- Encloses the push switch that tells a classroom robot it has hit something.
- All heights are from the underside of the module's base; the module is centred on x = y = 0 and faces -y.
- Switch: 7 wide, from y = -6 to 5, top at 12.8. Its 5 mm round button runs along y at height 9, with the tip at y = -20 and 5 mm of travel.
- Board top at 5, with 2.5 mm holes at x = ±9.5, y = 0 through board and base. The cover holds the board down. Two 2.2 x 8 thread-forming screws come up through these holes, their heads seated at 2.1.
- Base: a cross 31.6 over its lobes, each 14.8 wide, with its rim at 4.75. Inside each side lobe a tongue, its outer face at x = ±14.3, rises to 6.4 and locates the cover.
- Two rivets with 7.8 mm heads hold the base. They go in from above, past the cover, at (12, -12) and (-12, 12).
- The robot's controller is overhead, at 16.
- In a fall, a 10 mm metal collar at x = 4, height 8.5 drives the button in. The switch must not bottom.
- A lead of three 1.4 mm wires leaves at the rear.
- One per robot, 3,000 robots a year.

The fall decides the material. The front face stands about 4.2 mm behind the button's tip, so the collar lands on it before the switch reaches its 5 mm end. Polycarbonate takes that blow better than ABS would.

Height is fixed from both sides. At 14.5 mm, with a 1.3 mm roof, the cover clears the switch by 0.4 mm and the controller by 1.5 mm.

It is injection moulded with 1° of draft, about half that on the rib and in the pilot holes, and one slide makes the 5.5 mm button hole, which leaves 0.25 mm round the button. Two bosses run 8.2 mm from the roof down to the board, with pilot holes for thread-forming screws from below. They meet the board while the seam is still 0.25 mm open, so the screws clamp the board.

The lead leaves through a notch at the rear. A rib stops 1.1 mm above the board and grips the 1.4 mm wires, which keeps a tug off the solder.

The model, in build123d:

```python
"""Touch cover."""

import math
from build123d import *

MODULE = 31.6
MODULE_HOLES = 24
MODULE_SEAM = 5
MODULE_WALL = 1.3
TOUCH_H = 14.5
LOBE, LOBE_R = 7.4, 1.5
MODULE_SCREW_X = 9.5
LEAD_NOTCH = (6.6, 1.8)
RIB, GRIP_Y, GRIP_GAP = 1.2, 12.6, 1.1  # the rib pinches the lead on the board
BUTTON_D = 5
BUTTON_Z = 9
BUTTON_HOLE = BUTTON_D + 0.5
PILOT = 1.7
SMALL_BOSS = 4.6
DRAFT = 1
ON_FLOOR = (Align.CENTER, Align.CENTER, Align.MIN)


def lean(height):
    return height * math.tan(math.radians(DRAFT))


def drafted(outline, start, end, radius=0.0):
    """The outline, raised from height start to end, narrowing by the mould's draft; radius rounds the far end."""
    with BuildPart() as body:
        extrude(Plane.XY.offset(start) * outline, amount=end - start)
        draft(body.faces().filter_by(Plane.XY, reverse=True), Plane((0, 0, start), z_dir=(0, 0, end - start)), DRAFT)
        if radius:
            fillet(body.edges().group_by(Axis.Z)[-1 if end > start else 0], radius)
    return body.part


def cross(inset=0.0, reach_x=None):
    """The module's outline: four lobes between the hollows for the rivet heads."""
    reach, lobe = MODULE / 2 - inset, LOBE - inset
    with BuildSketch() as outline:
        Rectangle(2 * (reach_x or reach), 2 * lobe)
        Rectangle(2 * lobe, 2 * reach)
        hollows = [v for v in outline.vertices() if max(abs(v.X), abs(v.Y)) < lobe + 0.1]
        fillet(hollows, MODULE_HOLES / 2 - lobe)
        tips = [v for v in outline.vertices() if max(abs(v.X), abs(v.Y)) > MODULE_HOLES / 2 + 0.1]
        fillet(tips, max(LOBE_R - inset, 0.5))
    return outline.sketch


MODULE_SCREWS = [(-MODULE_SCREW_X, 0), (MODULE_SCREW_X, 0)]


def sensor_shell(height):
    return drafted(cross(0.05), MODULE_SEAM, height, 1)


def sensor_room(height):
    """The hollow of a cover, with the notch for the lead."""
    with BuildPart() as room:
        add(drafted(cross(MODULE_WALL), MODULE_SEAM, height - MODULE_WALL, 0.3))
        with Locations((0, MODULE / 2 - 1, MODULE_SEAM)):
            Box(LEAD_NOTCH[0], 2, LEAD_NOTCH[1], align=ON_FLOOR)
    return room.part


BUTTON_WINDOW = [(0, BUTTON_Z, BUTTON_HOLE)]
height = TOUCH_H
windows = BUTTON_WINDOW

depth = height - MODULE_WALL - MODULE_SEAM
with BuildPart() as cover:
    add(sensor_shell(height))
    add(sensor_room(height), mode=Mode.SUBTRACT)
    with BuildSketch(Plane.XY.offset(height - MODULE_WALL)):
        with Locations(MODULE_SCREWS):
            Circle(SMALL_BOSS / 2)
    extrude(amount=-depth, taper=DRAFT)
    with BuildSketch(Plane.XY.offset(height - MODULE_WALL + 0.3)):
        with Locations((0, GRIP_Y)):
            Rectangle(2 * LOBE - MODULE_WALL, RIB)
    extrude(amount=GRIP_GAP - depth - 0.3, taper=DRAFT / 2)
    with Locations([(x, y, MODULE_SEAM) for x, y in MODULE_SCREWS]):
        Cone(PILOT / 2 + lean(depth) / 4, PILOT / 2 - lean(depth) / 3, depth, align=ON_FLOOR, mode=Mode.SUBTRACT)
    for x, z, d in windows:
        with Locations((x, -MODULE / 2, z)):
            Cylinder(d / 2, 4 * MODULE_WALL, rotation=(90, 0, 0), mode=Mode.SUBTRACT)

result = cover.part
```
